- Service lid over the shaft coupling of a cleanroom slide.
- Opening in the box's top: 44 mm wide between side covers, 53 mm long between a centre cover and the motor plate.
- Datum: the middle of the opening's edge at the centre cover.
- Seat: 3 mm below the box's top, with M3 threads at x ±17.5, 5.5 and 43 mm from the datum. Nothing may stand above the top.
- The tails of two rubber sealing strips, 12 mm wide, lie sunk in the seat at x ±17.5, from the datum to 24.5 mm once drawn tight. The lid holds them down, and its two screws nearest the datum pass through them.
- The seat has a window 26 mm wide and 40 mm long, with the coupling turning below.
- A hand may press on it with 200 N.
- Opened by hand tools for motor changes; wiped with alcohol.
- Light suction underneath; small leaks inward are harmless.
- Make 300 a year.

This is a flat plate that must drop in flush and lift out easily. It is laser cut from 3 mm aluminium 5052-H32, which fills the seat's depth exactly, then tumbled and anodised.

At 43.2 x 52.2 mm it leaves 0.4 mm at either side, which absorbs the side covers' tolerances, and any leak is inward. Lengthwise the screws place it: its countersunk holes, 5.1 and 42.6 mm from its edge, centre on the threads at 5.5 and 43 mm, so there is 0.4 mm at the centre cover. A lid of 52.6 mm would then have nothing at the motor plate, and the least excess in length could hold its countersinks off the threads' centres and leave the screws proud; 52.2 mm leaves 0.4 mm there too.

The screws must not stand proud, so the four holes are countersunk. An M3 countersink of 6.8 mm is 1.7 mm deep, which leaves 1.3 mm of full plate below it.

Across the 26 mm window, 200 N in the middle gives 200 x 26 / 4 = 1,300 N mm. On the 40 mm above the window, 40 x 3² / 6 = 60 mm³, that is 22 MPa, far below what the sheet bears.

The part in CadQuery (millimetres):

```python
"""Lid.

The origin is the middle of the lid's edge at the centre cover, on its underside: LID_GAP inside the opening's edge.
LID_Y and LID_SCREW_Y are measured from the slide's other end.
"""

import cadquery as cq

CLEAR = {3: 3.4, 4: 4.5, 5: 5.5, 6: 6.4}
SINK_D = 6.8  # takes an ISO 10642 M3 head
SIDES = (-1, 1)


def pair(x, y):
    """A point and its mirror image across the slide's middle."""
    return [(side * x, y) for side in SIDES]


LENGTH = 500
PLATE_T = 3
LIP_R = 0.5
SLOT_X, SLOT_W = 17.5, 9
LID_Y = 444  # where the centre cover ends, and the strips pass under the lid
LID_GAP = 0.4  # at each of its four edges
LID_W, LID_L = 2 * SLOT_X + SLOT_W - 2 * LID_GAP, LENGTH - PLATE_T - LID_Y - 2 * LID_GAP
LID_SCREW_Y = (449.5, 487)
LID_SINKS = [p for y in LID_SCREW_Y for p in pair(SLOT_X, y - LID_Y - LID_GAP)]

lid = (
    cq.Workplane("XY")
    .box(LID_W, LID_L, PLATE_T, centered=(True, False, False))
    .edges("|Z")
    .fillet(LIP_R)
    .faces(">Z")
    .workplane(origin=(0, 0, PLATE_T))
    .pushPoints(LID_SINKS)
    .cskHole(CLEAR[3], SINK_D, 90)
)

result = lid
```
